Design the short shaft that carries the crank of a scroll saw. It runs at 1,600 rpm in two 608 bearings (8 mm bore, 7 mm wide) with an 11 mm spacer between their inner rings, so the stack is 25 mm long. Measured from the outer face of that stack, a combined belt pulley and crank starts at 27 mm and its hub is 29.5 mm long. The hub has a D-shaped bore, 8.05 mm with its flat 3.05 mm from the axis, and an M5 set screw at 41.5 mm that bears on the flat. The torque is 0.54 N m. A connecting rod pushes and pulls with up to 135 N at 61 mm. The bearings are pressed on from the pulley end, and the shaft must not pull through them. Some 20,000 are needed each year, and fine sawdust gets everywhere.

The rod's force overhangs the bearings, so bending decides the strength. The weakest section is where the flat starts, at 27 mm: 135 N × 34 mm = 4.6 N m on a D section of about 42 mm³, or 110 MPa, reversing. 23MnB4 bolt steel carries that. It also heads cold from wire, which wastes less steel at this volume than turning a head from thicker bar.

The head is 11 mm across and 1.5 mm thick. It stops the first bearing's inner ring and gives the press an anvil face. The shank is ground to 8.004 mm for a light press in the bearings and is 53 mm long, so it ends inside the hub.

A flat 3 mm from the axis is milled over the last 26 mm, exactly from where the pulley begins. It carries the torque in the D bore and seats the set screw. A 0.6 mm chamfer leads the bearings on.

The model, in FreeCAD:

```python
"""Crank shaft."""

import FreeCAD as App
import Part
from FreeCAD import Vector

SHAFT_D = 8.004
SHAFT_FLAT = 3

SHAFT_L, FLAT_L = 53, 26


def make_crank_shaft():
    flange = Part.makeCylinder(5.5, 1.5, Vector(0, 0, -1.5))
    shaft = Part.makeCylinder(SHAFT_D / 2, SHAFT_L - 0.6)
    tip = Part.makeCone(SHAFT_D / 2, SHAFT_D / 2 - 0.6, 0.6, Vector(0, 0, SHAFT_L - 0.6))
    shaft = shaft.multiFuse([flange, tip])
    flat = Part.makeBox(5 - SHAFT_FLAT, 10, FLAT_L, Vector(SHAFT_FLAT, -5, SHAFT_L - FLAT_L))
    return shaft.cut(flat).removeSplitter()


result = make_crank_shaft()
Part.show(result)
```
